A cam opens a bottle gripper by pushing a plastic roller, and this axle carries the roller below the jaw's two tail plates. The plates are 5 mm thick, 23 mm apart, with 8 mm holes in line. The roller has an 8 mm bore, 26.2 mm long, that starts at the lower plate's underside; it needs 0.15 mm of play on the axle and 0.7 mm lengthwise, because it swells in hot water. It is kept on by a 10 mm washer and an M5 × 8 screw, and must come off without touching the jaw. The cam pushes sideways with 100 N, 23 mm below the lower plate. The axle must also hold the two tails at their distance. Above the upper plate 15 mm is free. Water to 60 °C, 400 a year.

The roller hangs below both plates, so the axle is a cantilever held at two levels. Just under the lower plate it sees 100 N × 23 mm / 47.5 mm³ = 48 MPa with a 7.85 mm journal.

The journal reaches 26.9 mm below the plate, which is the roller's bore plus 0.7 mm. The washer clamps against the axle's end and never against the roller. An M5 hole 9 mm deep takes the screw.

Between the plates the diameter is 10 mm over exactly 23 mm, so its two shoulders space the tails. The seats are 8.03 mm, pressed into the 8 mm holes and then welded at the shoulders. A 1 mm cone leads from the journal up to the lower seat, so that the long end passes the hole freely. Above the upper seat a 6.4 mm end stands 8.5 mm clear of the plate.

I turn it from 316 bar. Journal and lower seat share one chucking, so the roller runs true to the jaw.

The model, in build123d:

```python
"""Roller axle. From the lower plate's upper face. A short cone leads from the roller's journal up to that plate's seat."""

from build123d import *

PRESS = 0.03
RUN_WET = 0.15  # in the roller, which is free to grow
END_PLAY_WET = 0.7  # of the roller, which grows longer in hot water; it also takes up the jaw plate's scatter in thickness
LEAD = 0.3  # lead-in chamfers
BASE_H = 47
PLATE = 5
TIER_GAP = 23
COLLAR_H = 2.5
LOWER_Z = BASE_H + COLLAR_H
GAP_Z = LOWER_Z + PLATE
M5 = 5
AXLE_D, AXLE_SEAT_D, AXLE_SEAT_L, AXLE_STUD_D, AXLE_STUD_OUT = 10, 8, 3.5, 6.4, 8.5
ROLLER_Z = 18.7
ROLLER_GAP = 0.3
ROLLER_CBORE_H = 4.3
END_THREAD = 9
UP = (Align.CENTER, Align.CENTER, Align.MIN)


def outline(corners):
    """A face from corners (x, y, radius)."""
    with BuildSketch(mode=Mode.PRIVATE) as sketch:
        with BuildLine():
            Polyline([c[:2] for c in corners], close=True)
        make_face()
        for x, y, radius in corners:
            if radius:
                fillet(corner(sketch, x, y), radius)
    face = sketch.face()
    return face if face.normal_at().Z > 0 else -face


def corner(sketch, x, y):
    return sketch.vertices().sort_by_distance((x, y, 0))[0]


def stepped(*steps, start=0):
    """Half section of a turned piece, from z = start upward: (diameter, length), or (diameter, length, end diameter) for a cone."""
    points, z = [(0, start)], start
    for d, length, *end in steps:
        points += [p for p in [(d / 2, z)] if p != points[-1]]
        z += length
        points.append(((end[0] if end else d) / 2, z))
    return Plane.XZ * outline([(r, h, 0) for r, h in points + [(0, z)]])


def rims(part, *circles):
    """The round edges (diameter, z) of a piece."""
    return [e for e in part.edges().filter_by(GeomType.CIRCLE) for d, z in circles
            if abs(e.radius - d / 2) < 1e-3 and abs(e.arc_center.Z - z) < 1e-3 and abs(e.normal().Z) > 0.999]


WASHER_Z = ROLLER_Z + ROLLER_CBORE_H + ROLLER_GAP - END_PLAY_WET
AXLE_END = WASHER_Z - GAP_Z
AXLE_TOP = TIER_GAP + PLATE + AXLE_STUD_OUT

journal, seat, cone = AXLE_SEAT_D - RUN_WET, AXLE_SEAT_D + PRESS, 1
with BuildPart() as part:
    revolve(stepped((journal, -AXLE_END - PLATE), (journal, cone, seat), (seat, PLATE - cone), (AXLE_D, TIER_GAP), (seat, AXLE_SEAT_L),
                    (AXLE_STUD_D, AXLE_TOP - TIER_GAP - AXLE_SEAT_L), start=AXLE_END), Axis.Z)
    with Locations((0, 0, AXLE_END)):
        Cylinder(M5 / 2, END_THREAD, align=UP, mode=Mode.SUBTRACT)
    chamfer(rims(part, (journal, AXLE_END), (seat, TIER_GAP + AXLE_SEAT_L), (AXLE_STUD_D, AXLE_TOP)), LEAD)

result = part.part
```
